Job: close one of the two large open faces of a vented hydraulic oil tank on a field machine.

- The tank's body is a folded shell of 3 mm steel with a welded top. Its rim is 480 mm long and 300 mm high outside, with 6 mm outer corner radii at the bottom.
- The side is welded to the rim all round, from outside, and must be oil-tight.
- A baffle 200 mm high is welded to its inner face, 80 mm from the middle.
- On one of the two sides, four round posts of 20 mm diameter are welded outside, 280 x 160 mm apart. They hold a 4 kg oil cooler about 65 mm off the face.
- Load: up to 300 mm of oil, and jolts of five times the cooler's weight.
- Both sides should be the same piece. 20 a year.

Oil 300 mm deep presses with only 2.6 kPa at the bottom. On a flat 3 mm plate this size that gives about 0.52 x 0.0026 x 297² / 3² = 13 MPa, so there are no beads or folds. The cooler adds little: 200 N in a jolt, 65 mm off the face, is 13 N m, spread over posts 160 mm apart. Mild steel of the shell's own gauge also welds to it evenly.

The outline is 477 x 297 mm, smaller than the rim by 1.5 mm on every side. The plate thus lies on half the rim's thickness and leaves a ledge for an outside fillet weld. A plate fitted inside the shell would need a closer fit to stay tight. The 4 mm corners follow the shell's bends.

It has no holes, so one laser-cut blank serves both sides. Its edges are broken by 0.3 mm.

The model, in FreeCAD:

```python
"""Tank side."""

import math
import FreeCAD as App
import Part
from FreeCAD import Vector

EDGE_BREAK = 0.3
TANK_X = (-620, -140)
TANK_Z = (1640, 1940)
TANK_T = 3


def break_edges(sheet, t):
    """Breaks the cut edges of the open part, a sheet so thick, on both faces."""
    cut = [edge for edge in sheet.Edges if not math.isclose(edge.Length, t, abs_tol=0.001)]
    return sheet.makeChamfer(EDGE_BREAK, cut)


TANK_L, TANK_H = TANK_X[1] - TANK_X[0], TANK_Z[1] - TANK_Z[0]
brushed = True

length, height = TANK_L - TANK_T, TANK_H - TANK_T
side = Part.makeBox(length, height, TANK_T, Vector(-length / 2, -height / 2, -TANK_T / 2))
corners = [edge for edge in side.Edges if math.isclose(edge.Length, TANK_T, abs_tol=0.001)]
side = side.makeFillet(4, corners)
if brushed:
    side = break_edges(side, TANK_T)

result = side
Part.show(result)
```
